Service staff reach the cables in a drone's right wing through an opening of 44.8 × 80.8 mm in its upper skin, and this frame gives the opening's cover a seat. The skin is 1.2 mm thick and slightly curved; the cover is flat, 44 × 80 × 1 mm, with four holes for 2.2 × 6.5 mm tapping screws at 35 × 71 mm about the opening's centre, and it may not stand proud of the skin. Suction on the cover is about 1 N, cables 7.4 mm thick pass close beneath, and the yearly number is 150.

The whole top follows the skin: the lap, where it is glued, and the seat, onto which the screws bend the flat cover. Sintered PA12 gives this curve and the bosses in one thin piece, with no tool, and it is left bare for bonding.

The frame laps under the skin by 3.6 mm all round. Its top lies 0.2 mm below the skin's inner face, so the 1 mm cover ends about 0.4 mm under the outer surface. On a flat seat the cover would stand proud toward the ends, where the skin falls away: by about 0.4 mm at the middle of the front edge, and 0.8 mm at the rear inboard corner. Along the outboard side a flat top would also leave up to 0.6 mm for the adhesive to fill, in place of about 0.2 mm. The screws bend the thin cover onto the curved seat with less than 1 N each.

The lap is at most 2.9 mm thick, to stay off the cables, and thins to about 1.1 mm at the rear inboard corner; that is too thin for the screws. Four bosses, 5.6 mm across and 6 mm deep, take the 5.5 mm of thread below the cover in 1.7 mm holes. They sit at the ends, where the seat is 8 mm wide. Along the sides it narrows to 3.5 mm, which leaves 37 × 64 mm for fingers and plugs.

The part in CadQuery (millimetres):

```python
"""Right wiring frame, in the aircraft's axes: x toward the left wing, y aft, z up. The opening's centre lies at x = -343, y = 64."""

import cadquery as cq

SEAM = 0.1
SIDES = (1, -1)                        # upper and lower
ROOT_X, ROOT_LE, ROOT_CHORD = 185, -116, 235
TIP_X, TIP_LE, TIP_CHORD = 1143, 190, 118
CHORD_STEPS = (0, 0, 5, 15, 30, 47, 64, 79, 90, 97, 100)
FOIL = {1: (1.1, 3.0, 4.6, 5.4, 4.8, 3.5, 1.8, 0.5, 0.1), -1: (1.1, 2.4, 3.2, 3.5, 3.4, 2.9, 2.4, 1.7, 0.6)}
WIRING_COVER, WIRING_AT, WIRING_SCREWS = (44, 80), (343, 64), (35, 71)


def fair(points, t):
    """The point at t (0 to 1) on the cubic B-spline over these control points."""
    n = len(points)
    knots = [min(max((i - 3) / (n - 3), 0), 1) for i in range(n + 4)]
    k = min(max(int(t * (n - 3)), 0), n - 4)
    run = list(points[k:k + 4])
    for r in (1, 2, 3):
        for j in range(3, r - 1, -1):
            a = (t - knots[j + k]) / (knots[j + k + 4 - r] - knots[j + k])
            run[j] = tuple(p + (q - p) * a for p, q in zip(run[j - 1], run[j]))
    return run[3]


def wing(u, side):
    """The left wing's section at u, from the root (0) to the tip (1)."""
    x = ROOT_X + (TIP_X - ROOT_X) * u
    le = ROOT_LE + (TIP_LE - ROOT_LE) * u
    chord = ROOT_CHORD + (TIP_CHORD - ROOT_CHORD) * u
    return [(x, le + chord * s / 100, side * (h * chord / 100 + SEAM)) for s, h in zip(CHORD_STEPS, (0, *FOIL[side], 0))]


def span_part(x):
    return (x - ROOT_X) / (TIP_X - ROOT_X)


def on_skin(u, v, side, out):
    """A point that lies `out` outside the skin's inner face; v runs from the leading edge (0) to the trailing edge (1)."""
    at = lambda u, v: cq.Vector(*fair(wing(u, side), v))
    normal = (at(u + 1e-4, v) - at(u - 1e-4, v)).cross(at(u, v + 1e-4) - at(u, v - 1e-4)) * side
    return at(u, v) + cq.Vector(0, normal.y, normal.z).normalized() * out


def solve(rising, value):
    low, high = 0.0, 1.0
    for _ in range(30):
        low, high = ((low + high) / 2, high) if rising((low + high) / 2) < value else (low, (low + high) / 2)
    return low


def seat(x, y, side, out):
    """The plane that touches the skin over or under x, y; its z points outward."""
    u = span_part(x)
    v = solve(lambda v: fair(wing(u, side), v)[1], y)
    normal = on_skin(u, v, side, 1) - on_skin(u, v, side, 0)
    return cq.Plane(origin=on_skin(u, v, side, out), xDir=cq.Vector(0, 1, 0).cross(normal), normal=normal)


def curve(u, side, out, first, last):
    at = lambda k: on_skin(u, first + (last - first) * k / 24, side, out)
    tangents = [(at(k + 0.01) - at(k - 0.01)) * 50 for k in (0, 24)]
    return cq.Edge.makeSpline([at(k) for k in range(25)], tangents=tangents, parameters=[float(k) for k in range(25)], scale=False)


def closed(a, b):
    """Two curves that run the same way, joined at both ends."""
    return cq.Wire.assembleEdges([
        a,
        cq.Edge.makeLine(a.endPoint(), b.endPoint()),
        b,
        cq.Edge.makeLine(b.startPoint(), a.startPoint()),
    ])


def room(out, first=0.015, last=0.94):
    """What the wing's two skins enclose; the frame is cut to it."""
    sections = [closed(*(curve(u, side, out, first, last) for side in SIDES)) for u in (0, 1)]
    return cq.Workplane(obj=cq.Solid.makeLoft(sections, True))


SEAT_DEPTH = 0.2  # from the skin's inner face down to the frame's top
WIRING = seat(*WIRING_AT, 1, -SEAT_DEPTH)


def make_left_wiring_frame():
    width, length = WIRING_COVER
    frame = (
        cq.Workplane(WIRING)
        .workplane(offset=-2.5)
        .rect(width + 8, length + 8)
        .rect(width - 7, length - 16)
        .extrude(6)
    )
    screws = cq.Workplane(WIRING).rarray(*WIRING_SCREWS, 2, 2).vals()
    for at in screws:  # each boss is square to the skin, and as deep as the others
        point = at.toTuple()[0] if isinstance(at, cq.Location) else at.toTuple()
        boss = cq.Workplane(seat(point[0], point[1], 1, -SEAT_DEPTH))
        frame = frame.union(boss.circle(2.8).extrude(-6))
        frame = frame.cut(boss.circle(1.7 / 2).extrude(10, both=True, combine=False))
    return frame.intersect(room(-SEAT_DEPTH))  # lap and seat follow the skin; the screws bend the cover onto them


result = make_left_wiring_frame().mirror("YZ")
```
